- Job: the bottom of a hollow platform that carries a robot above a moulding machine. It spreads the load on a flat shelf.
- Datum: the plate's centre, x along its length.
- Above it stand two long walls, 1,360 mm at the foot, outer faces at y ±485. Two end walls, 945 mm long, have their outer faces at x ±670. Two cross webs, 12 mm thick, stand at x ±400. All four walls lean outward by 15°.
- Shelf anchors: eight M24, at x ±400 and ±670, y ±560.
- The inside seams of the platform must be reachable from below.
- Load: 34 kN of weight, 18 kNm of tipping, and up to 60 kNm of twist in a crash.
- Room on the shelf: 1,800 × 1,400 mm.
- Dry indoor hall with oil mist. 300 a year.

The plate has to join six standing plates to eight anchors and leave the inside open. I cut it by laser from 20 mm S235, which welds well, and paint it after welding.

It measures 1,460 × 1,220 mm, so the anchor holes, 28 mm for M24, have their centres 50 mm or more from the edges. In a crash, 60 kNm over the anchors' summed radii of 6.2 m is about 10 kN each.

Three windows, 810 mm long and 170, 700 and 170 mm wide, let the welder reach the inner seams. They leave a 100 mm strip under each web, with an anchor at both ends, and 110 mm at each end of the plate. The long walls' inner faces stand 68 mm outside the windows' edges. The windows also take the plate from about 280 to 150 kg. Their corners are rounded to 60 mm, to keep the strips free of sharp notches.

CAD program (OpenSCAD, mm):

```openscad
// Foot plate.

$fn = 96;

eps = 0.01;

foot_t = 20;
deck_size = [1600, 1220];
riser_size = [1360, 970];
foot_size = [riser_size[0] + 100, deck_size[1]];

// each end and each web stands on a strip of the foot plate, with an anchor at both ends
riser_end_x = riser_size[0] / 2 - 10;
inner_web_x = 400;
foot_strip = 100;
anchor_d = 28;

// the welder reaches the webs' seams through their windows
bays = [
    [-riser_end_x, -inner_web_x],
    [-inner_web_x, inner_web_x],
    [inner_web_x, riser_end_x]
];

module rounded(width, height, radius) {
    offset(r = radius)
        square([width - 2 * radius, height - 2 * radius], center = true);
}

module anchors() {
    for (x = [-riser_end_x, -inner_web_x, inner_web_x, riser_end_x])
        for (side = [-1, 1])
            translate([x, side * (foot_size[1] / 2 - 50), -eps])
                cylinder(d = anchor_d, h = foot_t + 2 * eps);
}

module windows() {
    for (bay = bays)
        translate([(bay[0] + bay[1]) / 2, 0, -eps])
            linear_extrude(height = foot_t + 2 * eps)
                rounded(bay[1] - bay[0] - foot_strip, riser_size[1] - 160, 60);
}

module foot_plate() {
    difference() {
        linear_extrude(height = foot_t)
            rounded(foot_size[0], foot_size[1], 20);
        windows();
        anchors();
    }
}

foot_plate();
```
